Four M2 screws hold a robot arm's foot to a plastic turntable 3.5 mm thick. This piece goes between the turntable's underside and the four nuts, so that they don't sink into the plastic over the years.

The screws stand on a 16.7 mm circle about the turning axis, at every 90 degrees. The nuts measure 4 mm across flats. In the middle a hub comes down, 10 mm across with a 0.8 mm fillet at its root. All of it turns inside a round opening of 22.4 mm in the base. A servo's collar lies 3.4 mm below the turntable, and the nuts, 1.6 mm high, and the screw ends need room above it.

When the shoulder stalls, one screw pulls with about 30 N on top of its tightening. Dry, indoors. One per arm, 2,000 a year.

The room sets most of this ring. The nuts' corners reach from 12.1 to 21.3 mm across, so a ring of 12 mm inside and 21.5 mm outside supports them fully. It clears the hub's fillet, 11.6 mm across, and leaves 0.45 mm all round in the opening.

Height is short: nut and screw end have to fit above the servo's collar. That calls for a stiff metal in a thin sheet, so I take 0.8 mm of 304 stainless, which needs no plating. It joins the four nuts' seats into one face and spreads their pull over the plastic between them.

The four holes are 2.3 mm, easy on an M2 screw, because the ring has nothing to locate. It is laser-cut flat and tumbled to take off the burr.

The part in FreeCAD (millimetres):

```python
"""Backing ring. Spreads the pull of the shoulder bracket's four nuts over the turntable's underside"""

import FreeCAD as App
import Part
from FreeCAD import Vector

PATTERN_HOLE = 2.3
PATTERN_PCD = 16.7
RING_D, RING_BORE, RING_T = 21.5, 12, 0.8  # under the turntable's four nuts

ring = Part.makeCylinder(RING_D / 2, RING_T)
ring = ring.cut(Part.makeCylinder(RING_BORE / 2, RING_T + 2, Vector(0, 0, -1)))
for x, y in ((1, 0), (0, 1), (-1, 0), (0, -1)):
    centre = Vector(x * PATTERN_PCD / 2, y * PATTERN_PCD / 2, -1)
    ring = ring.cut(Part.makeCylinder(PATTERN_HOLE / 2, RING_T + 2, centre))

result = ring
Part.show(result)
```
